Behind the cart's front wall, two brass bars wait for the charging dock. This part holds them and insulates them from the steel. Zero is the middle of the wall's window.

The wall is 1.2 mm thick; the window is 98 mm wide and 46 mm high. Two M4 studs point inward at 60 mm to either side. There are 28 mm free behind the wall.

The bars are 90 × 12 × 6 mm with round ends, lie level 13 mm above and below the middle, and must stand 1 to 2 mm out of the wall. Each has M4 threads 30 mm either side of the middle for fixing, and one for its cable lug: 15 mm to one side in the upper bar, 15 mm to the other in the lower.

The dock presses 20 N on each bar and feeds 15 A at up to 30 V. Quantity: 200 a year.

Acetal insulates, machines cleanly and needs no tool, which suits 200 a year. The block is milled from plate, 136 × 56 × 6 mm, and lies flat against the inside of the wall on its two studs, through 5 mm holes.

Each bar lies in a pocket 3.5 mm deep with 0.2 mm of play all round. A 6 mm bar then stands 1.3 mm out of the wall. The pockets keep 14 mm between the bars and leave 4 mm from each bar to the window's edge.

Behind the bars 2.5 mm of plastic remains, with four 4.5 mm holes for the fixing screws. The lugs don't clamp on it: acetal creeps under a screw, and a joint that carries 15 A would loosen and heat up. Two 11 mm holes open the way to the brass itself, but a flat ring lug alone can't seat in them: its barrel would run on to the hole's rim, which is only 5.5 mm from the screw's middle and stands 2.5 mm above the brass. So a turned brass bush goes under each lug, 10 mm across, 4 mm thick and bored 4.3 mm, with an M4 × 10 screw. It lifts the lug 1.5 mm clear of the plastic, and the joint clamps metal only. With a lug 1 mm thick, the screw has 5 mm of thread in the 6 mm bar and doesn't reach its front.

CAD program (CadQuery, mm):

```python
"""Charging block. Lies against the inside of the wall and insulates the two contact bars.

x and y start at the middle of the wall's window; seen from outside, x runs to the right and y up.
z starts at the block's back and points outward: the pockets open at z = 6, where the block meets the wall.
"""

import cadquery as cq

CLEAR = {2.5: 2.7, 3: 3.4, 4: 4.5, 5: 5.5, 6: 6.6}  # clearance holes, ISO 273
PLAY = 0.2  # round each bar in its pocket
CHARGE_BLOCK = (136, 56, 6)
CHARGE_PITCH = 120
CONTACT, CONTACT_GAP, CONTACT_PITCH, CONTACT_SINK = (90, 12, 6), 26, 60, 3.5
TERMINAL_OFF, TERMINAL_WAY = 15, 11  # the lugs' bushes seat on the brass itself, through holes in the block

TERMINALS = [(-side * TERMINAL_OFF, side * CONTACT_GAP / 2) for side in (1, -1)]  # plus above, minus below

length, height, t = CHARGE_BLOCK
result = (
    cq.Workplane("XY")
    .box(length, height, t, centered=(True, True, False))
    .edges("|Z")
    .fillet(8)
    .faces(">Z")
    .workplane(origin=(0, 0, t))
    .rarray(1, CONTACT_GAP, 1, 2)
    .slot2D(CONTACT[0] + 2 * PLAY, CONTACT[1] + 2 * PLAY)
    .cutBlind(-CONTACT_SINK)
    .rarray(CONTACT_PITCH, CONTACT_GAP, 2, 2)
    .hole(CLEAR[4])
    .pushPoints(TERMINALS)
    .hole(TERMINAL_WAY)
    .pushPoints([(-CHARGE_PITCH / 2, 0), (CHARGE_PITCH / 2, 0)])
    .hole(CLEAR[4] + 0.5)
)
```
